This is the main body of a 24 V linear actuator. It joins motor, gears and guide tube, outdoors at IP65; 3,000 a year.

Datum: rod axis (x across, to the right as seen from the rear, y up) and the rear joint face. Distances run forward.

- Screw bearing 32 x 10 mm on the axis, at 25 to 35 mm; takes 3,000 N forward. The drive nut (31.5 mm) stops at 38 mm.
- Layshaft bearing 13 x 5 mm at y 37, from 26 to 31 mm. Gears behind: 62.4 mm across on the axis, 42 mm on the layshaft.
- Motor 54 x 110 mm at y 62.6: flange at 36 mm, pilot 22 mm, M4 screws on a 40 mm circle. Brake and board follow; a lid closes the room at 188 mm.
- Guide tube, 49 mm square, 54 mm over its belly and 55 mm over side ribs that reach y ±15.5: seat at 68 mm, 40 mm spigot bore, four M5 screws on a 37 mm square, 1.5 mm gasket.
- Gear cover: M4 at (±24, 77), (±33, 24), (±30, -26.5); 4 mm dowels at (±33, 51).
- Lid: M4 at (±28, 100), (±30.5, 22.3).
- Limit switch strip: its tail, 13 mm wide and 1 mm thick, comes out of the tube at x 21.8 to 22.8 and ends in the gear room at 32 mm. A socket 9.8 mm wide and 2 mm thick sits on its inner face.
- Four thin wires pass from gear room to motor room. Their clip needs an M3 post at (30.5, 10), with its top at 25 mm.

Two deep rooms, back to back, with many bosses suit die casting in A380 at 3,000 a year. The die parts at the motor bulkhead, 32 mm ahead of the joint face, so each half draws its own room.

The bulkhead is 4 mm thick. The motor room leans by 0.55° inside and 0.5° outside, so a 2.5 mm wall at the mouth becomes about 5 mm at the motor's flange. Blind cores thin the upper lid bosses and the roots of the crown's screw bosses, which would otherwise be heavy lumps of metal.

Both bearing seats and the motor's pilot open to the rear, so one set-up cuts all three with the joint face and dowel holes. That keeps the gear centres true. A 3 mm shoulder ahead of the screw bearing takes the pull: 3,000 N on a ring of 27 to 32 mm is 13 MPa. Its front face is also the nut's stop.

Lands round the tube screws clamp metal to metal and set the gasket's thickness. A window in the floor passes the wires.

The part in build123d (millimetres):

```python
"""Housing. z runs to the rear from the die's parting, so the joint face lies at z = 32.

Names that start with X_ are stations along the actuator, counted to the rear from the tip of the rod's clevis.
"""

import math
from functools import cache
from build123d import *

OVERRUN = 2
LEAD_IN = 0.5
GASKET = 1.5
LAND_R = 4
STOCK = 0.5  # on cast faces that are machined
PITCH = {3: 0.5, 4: 0.7, 5: 0.8}
CLEAR = {3: 3.2, 4: 4.3, 5: 5.5}
PINION, LAY_WHEEL = (0.8, 13, 0.3), (0.8, 51, -0.3)
LAY_PINION, OUT_WHEEL = (1, 13, 0.3), (1, 61, -0.3)
LAY_UP = LAY_PINION[0] * (LAY_PINION[1] + OUT_WHEEL[1]) / 2
MOTOR_UP = LAY_UP + PINION[0] * (PINION[1] + LAY_WHEEL[1]) / 2
ROD_D = 30
ROD_L = 278
ROD_THREAD = 26
CLEVIS_L = 30
CLEVIS_RING = (ROD_THREAD + 0.2, ROD_D - 0.2, 1)
TUBE_L = 284.5
TUBE_HALF = 24.5
TUBE_BELLY = 27
TUBE_SCREWS = [(sx * 18.5, sy * 18.5) for sx in (1, -1) for sy in (1, -1)]
SPIGOT_D = 40
SPIGOT_L = 3.5
HALF_W, BOX_TOP, BOX_LOW, BOX_CORNER = 37.5, 109.5, 18, 20
CASE_LOW, CASE_CORNER, CASE_BELLY, SHOULDER, CROWN_R = -34, 15, 38.5, 59, 32.5
CROWN_ROOT, CROWN_TAPER = 35, 6  # the crown swells toward the motor box
PAD_INSET, PAD_TOP, PAD_ROUND, FRONT_ROUND, SADDLE_GAP = 3.5, 36, 1, 3, 0.2
WALL, LONG_DRAFT, DRAFT, CORE_DRAFT, BOSS_DRAFT = 2.5, 0.5, 1.5, 0.55, 3
CASE_DRAFT, ROOM_DRAFT = 1, 1.1
FLOOR_UP, FLOOR_ARCH, GUTTER_UP, GUTTER_FROM, CEILING = 29, 31.5, 26.7, 22, 25.6
RIM, ROOM_CORNER = 2.5, 2.6  # width of the joint faces
LID_SCREWS = [(s * x, y) for x, y in ((28, 100), (30.5, 22.3)) for s in (1, -1)]
COVER_SCREWS = [(s * x, y) for x, y in ((24, 77), (33, 24), (30, -26.5)) for s in (1, -1)]
DOWELS = [(33, 51), (-33, 51)]
DOWEL_D = 4
DOWEL_DEPTH = 7
BOSS_R = 4.4
COVER_TAP, LID_TAP, CORE_OUT_D, CORE_OUT_L = 13, 10, 7, 26
CROWN_CORE_D, CROWN_CORE_L = 5.5, 17
TAIL_SLOT, TAIL_SLOT_OUT = (4.4, 14.5), 21.3  # way for the strip's tail and socket
POST_AT = (30.5, 10)
POST_D = 6.5
POST_TAP = 7
WINDOW, WINDOW_AT, WINDOW_DEPTH = (11, 18), (18, 29), 16
MAIN, SMALL = (12, 32, 10, 18.4), (6, 13, 5, 8.2)
SEAT_WALL = 3.5
THROAT_D = 27
WELL_D = 33  # the nut's tail draws back into a well in front of the main bearing
SCREW_COLLAR = 3
NUT_TAIL = 42
SLIDER_L = 12
LAY_W = 8
LAY_PINION_W = 14
LAY_FRONT, LAY_REAR = 3, 2
PILOT_D = 22
MOTOR_PCD = 40
X_CAP = 47.5
X_CASE = 344.5
X_PARTING = 371
X_SEAM = 403
X_MOUTH = 215
X_TUBE = X_CAP + GASKET
X_PAD = X_TUBE + TUBE_L + GASKET
X_SPIGOT = X_PAD - SPIGOT_L
X_ROD = CLEVIS_L + CLEVIS_RING[2]
X_SLIDER = X_ROD + ROD_L
X_STOP = X_SLIDER + SLIDER_L + NUT_TAIL + OVERRUN
X_WALL = X_PAD + 5
X_MAIN = X_STOP + SCREW_COLLAR
X_HUB = X_MAIN + MAIN[2]
X_REAR = X_SEAM + 1
X_LAY_WHEEL = X_REAR - LAY_REAR - LAY_PINION_W - LAY_W
X_LAY = X_LAY_WHEEL - LAY_FRONT - SMALL[2]
X_MOTOR = X_PARTING - 4


def polar(r, angle):
    return r * math.cos(math.radians(angle)), r * math.sin(math.radians(angle))


def slope(length, angle):
    return length * math.tan(math.radians(angle))


BOARD_HOLES = [polar(MOTOR_PCD / 2, a) for a in range(0, 360, 90)]
MOTOR_SCREWS = [(x, y + MOTOR_UP) for x, y in BOARD_HOLES[:3]]  # the three that a key reaches with the gears in place
MOUTH_INSET = slope(X_PARTING - X_MOUTH, LONG_DRAFT) + RIM
HOUSING_SEATS = [((0, 0), MAIN[1], X_HUB, MAIN[2]), ((0, LAY_UP), SMALL[1], X_LAY + SMALL[2], SMALL[2]),
                 ((0, MOTOR_UP), PILOT_D, X_PARTING, X_PARTING - X_MOTOR + 1)]


def half_section(points):
    with BuildSketch(Plane.XZ) as s:
        Polygon(*points, align=None)
    return s.sketch


def seat(d, depth, mouth=LEAD_IN):
    """A flat-bottomed bore down from z = 0, with its lead-in."""
    r = d / 2
    with BuildPart() as p:
        revolve(half_section([(0, -depth), (r, -depth), (r, -mouth), (r + mouth, 0), (0, 0)]), Axis.Z)
    return p.part


def blind_hole(d, depth, drill, drilled):
    """A tapped or reamed hole down from z = 0: countersink, full size, drilled run-out and point."""
    r, core = d / 2, drill / 2
    with BuildPart() as p:
        revolve(half_section([(0, -drilled - slope(core, 31)), (core, -drilled), (core, -depth), (r, -depth), (r, -0.3), (r + 0.3, 0), (0, 0)]), Axis.Z)
    return p.part


def tapped(d, depth):
    return blind_hole(d, depth, d - PITCH[d], depth + 3 * PITCH[d])


def level(sketch, z=0, inset=0):
    """The sketch at height z, drawn in all round by inset; its arcs stay true arcs."""
    with BuildSketch(Plane.XY.offset(z)) as s:
        add(sketch)
        if inset:
            edges = [e for e in offset(amount=-inset).wire().order_edges() if e.length > 0.01]
            with BuildLine():
                for edge, after in zip(edges, edges[1:] + edges[:1]):
                    if edge.geom_type == GeomType.LINE:
                        Line(edge @ 0, after @ 0)
                    else:
                        ThreePointArc(edge @ 0, edge @ 0.5, after @ 0)
            make_face(mode=Mode.REPLACE)
    return s.sketch


def drafted(sketch, length, angle):
    """The sketch extruded up or down by length, its sides leaning in by the draft angle."""
    with BuildPart() as p:
        extrude(sketch, length, dir=(0, 0, 1))
        neutral = Plane((0, 0, sketch.vertices()[0].Z), z_dir=(0, 0, math.copysign(1, length)))
        draft(p.faces().sort_by(Axis.Z)[1:-1], neutral, angle)
    return p.part


def disc(d, z, at=(0, 0)):
    with BuildSketch(Plane.XY.offset(z)) as s:
        with Locations(at):
            Circle(d / 2)
    return s.sketch


def pad(size, z, at=(0, 0), r=1.5):
    with BuildSketch(Plane.XY.offset(z)) as s:
        with Locations(at):
            RectangleRounded(*size, r)
    return s.sketch


def corners(sketch):
    """The vertices at which an outline has a kink."""
    found = []
    for v in sketch.vertices():
        ways = [e.tangent_at(t) for e in sketch.edges() for t in (0, 1) if (e.position_at(t) - Vector(v)).length < 1e-4]
        if abs(ways[0].dot(ways[1])) < 0.999:
            found.append(v)
    return found


def both_sides(right):
    return right + [(-x, y) for x, y in reversed(right)]


@cache
def box_outline():
    """The motor box, which straddles the tube."""
    with BuildSketch() as s:
        with Locations((0, BOX_LOW)):
            Rectangle(2 * HALF_W, BOX_TOP - BOX_LOW, align=(Align.CENTER, Align.MIN))
        fillet(s.vertices().group_by(Axis.Y)[-1], BOX_CORNER)
        RectangleRounded(2 * (TUBE_HALF + SADDLE_GAP), 2 * (TUBE_HALF + SADDLE_GAP), 4, mode=Mode.SUBTRACT)
        Circle(TUBE_BELLY + SADDLE_GAP, mode=Mode.SUBTRACT)
        fillet(corners(s.sketch_local), 2.2)
    return s.sketch


@cache
def mouth_outline():
    """The motor room where the lid closes it."""
    with BuildSketch() as s:
        side = HALF_W - MOUTH_INSET
        Polygon(*both_sides([(GUTTER_FROM, FLOOR_UP), (GUTTER_FROM + 4, GUTTER_UP), (side, GUTTER_UP), (side, BOX_TOP - MOUTH_INSET)]), align=None)
        fillet(s.vertices().group_by(Axis.Y)[-1], BOX_CORNER - MOUTH_INSET)
        Circle(FLOOR_ARCH, mode=Mode.SUBTRACT)
        with Locations(*LID_SCREWS[:2]):
            Circle(BOSS_R, mode=Mode.SUBTRACT)
        fillet(corners(s.sketch_local), ROOM_CORNER)
    return s.sketch


@cache
def case_outline(crown=True):
    """The gear case: round about the motor, bellied under the output wheel."""
    with BuildSketch() as s:
        upper = [(HALF_W, SHOULDER), (CROWN_R - 4, SHOULDER + 5)] if crown else [(HALF_W, PAD_TOP)]
        Polygon(*both_sides([(HALF_W, CASE_LOW)] + upper), align=None)
        fillet(s.vertices().group_by(Axis.Y)[0], CASE_CORNER)
        with BuildSketch():
            Circle(CASE_BELLY)
            Rectangle(2 * (HALF_W - CASE_CORNER), 2 * CASE_BELLY, align=(Align.CENTER, Align.MAX), mode=Mode.INTERSECT)
        if crown:
            with Locations((0, MOTOR_UP)):
                Circle(CROWN_R)
        fillet(corners(s.sketch_local), 2.5 if crown else 8)
    return s.sketch


@cache
def gear_room_outline():
    inset = slope(X_SEAM - X_PARTING, CASE_DRAFT) + RIM
    with BuildSketch() as s:
        with Locations((0, CASE_LOW + inset)):
            Rectangle(2 * (HALF_W - inset), DOWELS[0][1] - CASE_LOW - inset, align=(Align.CENTER, Align.MIN))
        add(notches(COVER_SCREWS[4:], BOSS_R), mode=Mode.SUBTRACT)
        with Locations((0, DOWELS[0][1])):
            Rectangle(2 * (CROWN_R - inset), MOTOR_UP - DOWELS[0][1], align=(Align.CENTER, Align.MIN))
        with BuildSketch():
            Circle(CASE_BELLY - inset)
            Rectangle(2 * (HALF_W - CASE_CORNER), 2 * CASE_BELLY, align=(Align.CENTER, Align.MAX), mode=Mode.INTERSECT)
        with Locations((0, MOTOR_UP)):
            Circle(CROWN_R - inset)
        with Locations(*COVER_SCREWS[:4], *DOWELS):
            Circle(BOSS_R, mode=Mode.SUBTRACT)
        fillet(corners(s.sketch_local), ROOM_CORNER)
    return s.sketch


def notches(screws, r, middle=(0, 0)):
    """A rounded corner about each screw, open away from the middle."""
    with BuildSketch() as s:
        with Locations(*[(x + math.copysign(r, x - middle[0]), y + math.copysign(r, y - middle[1])) for x, y in screws]):
            RectangleRounded(4 * r, 4 * r, r)
    return s.sketch


def top_edges(part):
    return part.faces().sort_by(Axis.Z)[-1].edges()


def bottom_edges(part):
    return part.faces().sort_by(Axis.Z)[0].edges()


DOWN = (Align.CENTER, Align.CENTER, Align.MAX)


def hz(x):
    """A station as a height in the housing, whose origin lies on the die's parting."""
    return x - X_PARTING


@cache
def gear_room():
    """The room for gears, clutch and limit lead, which the rear half of the die forms"""
    top, floor = hz(X_SEAM) + STOCK, hz(X_WALL)
    with BuildPart() as p:
        add(drafted(level(gear_room_outline(), top), floor - top, ROOM_DRAFT))
        fillet(bottom_edges(p), 1.2)
        with BuildPart(mode=Mode.SUBTRACT):  # bulkhead and the motor room's floor
            with BuildSketch(Plane.YZ):
                Polygon((CEILING + slope(floor, ROOM_DRAFT), floor), (BOX_TOP, floor), (BOX_TOP, 0), (CEILING, 0), align=None)
            extrude(amount=HALF_W, both=True)
        with BuildPart(mode=Mode.SUBTRACT):  # the wall steps in behind the tube's pad
            ledge = hz(X_CASE) + WALL
            extrude(disc(4 * HALF_W, ledge), floor - ledge)
            add(drafted(level(case_outline(crown=False), ledge, PAD_INSET + WALL), floor - ledge, 4), mode=Mode.SUBTRACT)
        boss_l = X_HUB - X_WALL
        with BuildSketch(Plane.XY.offset(floor)) as boss:  # main bearing boss and its rib
            Circle(MAIN[1] / 2 + SEAT_WALL + slope(boss_l, DRAFT))
            Rectangle(5, CASE_BELLY + 3, align=(Align.CENTER, Align.MAX))
            fillet(corners(boss.sketch_local), 1.5)
        extrude(amount=boss_l, taper=DRAFT, mode=Mode.SUBTRACT)
        with BuildSketch(Plane.XY.offset(hz(X_HUB)), mode=Mode.PRIVATE) as post:
            SlotCenterPoint((HALF_W, POST_AT[1]), POST_AT, POST_D)
        add(drafted(post.sketch, -boss_l, -ROOM_DRAFT), mode=Mode.SUBTRACT)
        extrude(disc(SMALL[1] + 2 * SEAT_WALL - 0.5, 0, (0, LAY_UP)), hz(X_LAY + SMALL[2]), taper=BOSS_DRAFT, mode=Mode.SUBTRACT)
        for at, d, x, depth in HOUSING_SEATS[:2]:
            extrude(disc(d - STOCK, hz(x), at), STOCK - depth, taper=BOSS_DRAFT)
        extrude(disc(SMALL[1] - 2.5, 0, (0, LAY_UP)), SMALL[2], taper=-BOSS_DRAFT)  # frees the bearing's inner ring
        extrude(pad(TAIL_SLOT, hz(X_SPIGOT), (TAIL_SLOT_OUT, 0), 1), X_HUB - X_SPIGOT, taper=-0.8)
        extrude(pad(WINDOW, 0, WINDOW_AT, 2.5), -WINDOW_DEPTH, taper=BOSS_DRAFT)
    return p.part


def corner_cores():
    """Blind pockets in the back of the motor box, where the lid's screw bosses would be too thick"""
    with BuildPart() as p:
        for at in LID_SCREWS[:2]:
            extrude(disc(CORE_OUT_D, 0, at), -CORE_OUT_L, taper=BOSS_DRAFT)
    return p.part


def crown_cores():
    """Blind pockets from the motor room into the roots of the crown's screw bosses"""
    with BuildPart() as p:
        for at in COVER_SCREWS[:2]:
            extrude(disc(CROWN_CORE_D, hz(X_MOTOR), at), CROWN_CORE_L, taper=BOSS_DRAFT)
    return p.part


@cache
def housing_casting():
    front = hz(X_MOUTH) - STOCK
    with BuildPart() as p:
        extrude(case_outline(crown=False), hz(X_CASE), taper=LONG_DRAFT)
        fillet(bottom_edges(p), FRONT_ROUND)
        extrude(level(case_outline(crown=False), hz(X_CASE), PAD_INSET), X_PAD - X_CASE, taper=DRAFT)
        fillet(bottom_edges(p), PAD_ROUND)
        extrude(disc(SPIGOT_D, hz(X_PAD)), -SPIGOT_L, taper=DRAFT)
        chamfer(bottom_edges(p), LEAD_IN)
        for at in TUBE_SCREWS:
            extrude(disc(2 * LAND_R, hz(X_PAD), at), -GASKET, taper=BOSS_DRAFT)
        extrude(box_outline(), front, taper=LONG_DRAFT)
        add(drafted(case_outline(), hz(X_SEAM) + STOCK, CASE_DRAFT))
        extrude(disc(2 * CROWN_ROOT, 0, (0, MOTOR_UP)), hz(X_SEAM), taper=CROWN_TAPER)
        with BuildPart(mode=Mode.SUBTRACT) as motor_room:
            add(drafted(level(mouth_outline(), front), hz(X_MOTOR) - front, CORE_DRAFT))
            fillet(top_edges(motor_room), 1)
        extrude(disc(PILOT_D - STOCK, hz(X_MOTOR), (0, MOTOR_UP)), -hz(X_MOTOR), taper=5, mode=Mode.SUBTRACT)
        throat_l = X_MAIN + STOCK - X_STOP
        extrude(disc(THROAT_D + 2 * slope(throat_l, BOSS_DRAFT), hz(X_STOP)), throat_l, taper=BOSS_DRAFT, mode=Mode.SUBTRACT)
        extrude(disc(WELL_D + 2 * slope(X_STOP - X_SPIGOT, DRAFT), hz(X_SPIGOT)), X_STOP - X_SPIGOT, taper=DRAFT, mode=Mode.SUBTRACT)
        add(gear_room(), mode=Mode.SUBTRACT)
        add(corner_cores(), mode=Mode.SUBTRACT)
        add(crown_cores(), mode=Mode.SUBTRACT)
    return p.part


with BuildPart() as p:
    add(housing_casting())
    split(bisect_by=Plane.XY.offset(hz(X_SEAM)), keep=Keep.BOTTOM)
    split(bisect_by=Plane.XY.offset(hz(X_MOUTH)), keep=Keep.TOP)
    for at, d, x, depth in HOUSING_SEATS:  # H7 seats for the 7201 and 686 bearings and the motor's pilot
        with Locations((*at, hz(x))):
            add(seat(d, depth), mode=Mode.SUBTRACT)
    with Locations(*[(*at, hz(X_SEAM)) for at in COVER_SCREWS]):
        add(tapped(4, COVER_TAP), mode=Mode.SUBTRACT)
    with Locations(*[(*at, hz(X_SEAM)) for at in DOWELS]):
        add(blind_hole(DOWEL_D - 0.02, DOWEL_DEPTH, DOWEL_D - 0.2, DOWEL_DEPTH + 1), mode=Mode.SUBTRACT)
    with Locations(*[Location((*at, hz(X_MOUTH)), (180, 0, 0)) for at in LID_SCREWS]):
        add(tapped(4, LID_TAP), mode=Mode.SUBTRACT)
    with Locations(*MOTOR_SCREWS):
        Cylinder(CLEAR[4] / 2, -hz(X_MOTOR), align=DOWN, mode=Mode.SUBTRACT)
    with Locations(*[(*at, hz(X_WALL)) for at in TUBE_SCREWS]):
        Cylinder(CLEAR[5] / 2, X_WALL - X_PAD + GASKET, align=DOWN, mode=Mode.SUBTRACT)
    with Locations((*POST_AT, hz(X_HUB))):
        add(tapped(3, POST_TAP), mode=Mode.SUBTRACT)

result = p.part
```
